- Bears the post of a glue cartridge holder, from under the sheet top of a robot's head.
- Datum: middle of the top's rear edge; x to the right, y forward.
- Structure: the top edge of an upright plate, y 116 to 126, with M5 threads at x -20 and 0, y 121.
- The post's foot, 8 mm thick, stands on the 1.2 mm sheet, with M5 holes at x 0, y 23 and 41. Its screws are 16 mm long.
- A motor's top lies 15.5 mm below the sheet's outside; an air tube rises at x 37.
- The sheet must lie flat on the arm.
- Load: a 50 N pull by hand, front to back, 296 mm above the sheet, and 1.1 kg of holder.
- 300 robots a year, one in each.

The sheet top cannot hold a tall post, so this arm takes the pull back to the upright plate. The hand's 50 N makes 50 x 0.296 = 14.8 N m. The holder's 1.1 kg, 84 mm behind the plate, adds 0.9 N m, which makes 15.7 N m. I mill a flat bar of 6061, 39 mm wide, 118 mm long and 8 mm thick. At the plate it sees 38 MPa, and 89 MPa if the countersinks are counted as cut right through.

The thickness also suits the screws and the motor. Of the post's 16 mm screws, 6.8 mm reach into the arm's threads, and 6.3 mm stays free above the motor. The two screws into the plate are countersunk, so the sheet lies flat over them. The arm ends at x 9, well away from the air tube. Its upright edges are rounded by 3 mm.

The model, in OpenSCAD:

```openscad
// Holder arm. x and y are the brief's; z 0 is the arm's top, at the sheet's underside, 1.2 below its outside.

$fn = 96;
eps = 0.01;

CLEAR = 5.5;  // M5, ISO 273, medium
COUNTERSINK = 2.24;  // ISO 10642 head, in diameters
Z_FACE = 146;
MOTOR_FACE = -10;
HEAD_REAR = 20;
ARM_T = 8;  // bears the holder under the hood
ARM_X = [-30, 9];
ARM_Y = [12, 130];
ARM_SCREWS = [-20, 0];
ARM_R = 3;
HOLDER_AT = [17, 32];
POST_X = -40;
POST_SCREWS = [[23, -9], [23, 9]];

POST_AT = HOLDER_AT + [POST_X, 0];
ARM_SCREW_Y = Z_FACE + MOTOR_FACE / 2 - HEAD_REAR;

module drill(d, depth) {
    translate([0, 0, -depth - eps])
        cylinder(d = d, h = depth + 2 * eps);
}

// 90 degree countersink, open at z 0
module countersink(d, depth) {
    r = CLEAR / 2;
    head_r = COUNTERSINK * d / 2;
    drill(CLEAR, depth);
    translate([0, 0, r - head_r])
        cylinder(r1 = r, r2 = head_r + eps, h = head_r - r + eps);
}

module block(xs, ys, h, r) {
    translate([xs[0], ys[0], -h])
        linear_extrude(h)
            offset(r) offset(delta = -r)
                square([xs[1] - xs[0], ys[1] - ys[0]]);
}

difference() {
    block(ARM_X, ARM_Y, ARM_T, ARM_R);
    for (x = ARM_SCREWS)
        translate([x, ARM_SCREW_Y, 0]) countersink(5, ARM_T);
    for (p = POST_SCREWS)
        translate(POST_AT + p) drill(5, ARM_T);
}
```
